We need 2,000 a year of the piece that joins a vacuum flange to a compression joint on 6.35 mm tube of 4.57 mm bore, baked at 300 °C. From its inner end as datum, it stands in a 6.5 mm flange socket 5.5 mm deep, to be joined leak-tight round a 4.8 mm bore at that end; bolt heads 4 mm high surround it on the flange's back, the tube must stop at 24.2 mm, and a sealing ring with a 6.85 mm nose and 15° taper must seat with its nose at 30.1 mm. A 7/16-20 UNF nut, its mouth at 26.8 mm, advances 1.59 mm and presses the ring in with about 7 kN at 12 N m, sometimes 15, while a 1/2 inch spanner holds this piece; the line may also push 50 N sideways at 39.5 mm.

A 1/2 inch spanner means 12.7 mm flats, so I start from drawn 304 hexagon, which also welds well. Cold-drawn bar of 515 MPa yield is needed: at 15 N m the 9.3 mm neck, hollowed by the 6.45 mm tube socket, sees 15,000 / 121 = 124 MPa in shear, slightly more than annealed 304 bears.

The stub is 6.45 mm, a slip fit with a short lead-in. Its 4.8 mm bore leaves 0.7 mm of wall to weld and a ledge to stop the tube. At its tapered end 50 N gives 1,970 / 15.4 = 128 MPa. Welding leaves annealed metal there, which yields at 205 MPa cold but at only about 130 MPa at 300 °C, so during a bake its surface has almost no margin. The whole section, of 22 mm³ plastic modulus, gives way at 130 × 22 / 39.5 = 72 N, so the stub still holds.

The hexagon runs from 16 to 21.7 mm, 6.5 mm above the bolt heads and 3.5 mm short of the tightened nut. The neck gives the threading tool its run-out. A 20° cone, wider than the ring's 15°, makes the nose touch first. Thread, cone and socket are turned in one chucking to share an axis.

The model, in build123d:

```python
"""Body."""

from math import radians, tan
from build123d import *

def slope(angle):
    return tan(radians(angle))


BORE = 4.8  # through flange and body
STUB_HOLE = 6.5
THREAD_D = 11.11
STUB_D, STUB_L = STUB_HOLE - 0.05, 16  # a slip fit
STUB_LEAD, STUB_LEAD_ANGLE = 0.4, 15  # lead-in, which also clears the socket's corner
BODY_AF, BODY_CORNERS, BODY_HEX_L, BODY_BEVEL = 12.7, 14.4, 5.7, 12
NECK_D, NECK_L, ROOT_R = 9.3, 2.8, 0.4
PORT_L, THREAD_CHAMFER = 10.4, 0.85  # from the hexagon to the mouth
SOCKET_D, SOCKET_DEPTH = 6.45, 7.9  # takes 1/4 inch (6.35) tube
SEAT_D, SEAT_ANGLE = 8.3, 20  # cone for the front ferrule
STUB_TIP_D = STUB_D - 2 * STUB_LEAD * slope(STUB_LEAD_ANGLE)
BEVEL_L = (BODY_CORNERS - NECK_D) / 2 * slope(BODY_BEVEL)
NECK_Z = STUB_L + BODY_HEX_L
THREAD_Z = NECK_Z + NECK_L
BODY_L = NECK_Z + PORT_L
SEAT_DEPTH = (SEAT_D - SOCKET_D) / 2 / slope(SEAT_ANGLE)

with BuildPart() as body:
    with BuildSketch(Plane.XZ) as section:
        Polygon((BORE / 2, 0), (STUB_TIP_D / 2, 0), (STUB_D / 2, STUB_LEAD), (STUB_D / 2, STUB_L), (NECK_D / 2, STUB_L),
                (BODY_CORNERS / 2, STUB_L + BEVEL_L), (BODY_CORNERS / 2, NECK_Z - BEVEL_L),
                (NECK_D / 2, NECK_Z), (NECK_D / 2, THREAD_Z), (THREAD_D / 2, THREAD_Z + (THREAD_D - NECK_D) / 2),
                (THREAD_D / 2, BODY_L - THREAD_CHAMFER), (THREAD_D / 2 - THREAD_CHAMFER, BODY_L),
                (SEAT_D / 2, BODY_L), (SOCKET_D / 2, BODY_L - SEAT_DEPTH),
                (SOCKET_D / 2, BODY_L - SOCKET_DEPTH), (BORE / 2, BODY_L - SOCKET_DEPTH), align=None)
        for root in (STUB_D / 2, STUB_L), (NECK_D / 2, NECK_Z):
            fillet(section.vertices().sort_by_distance(root)[0], ROOT_R)
    revolve(axis=Axis.Z)
    with BuildSketch():
        RegularPolygon(BODY_AF / 2, 6, major_radius=False)
    extrude(amount=BODY_L, mode=Mode.INTERSECT)

result = body.part
```
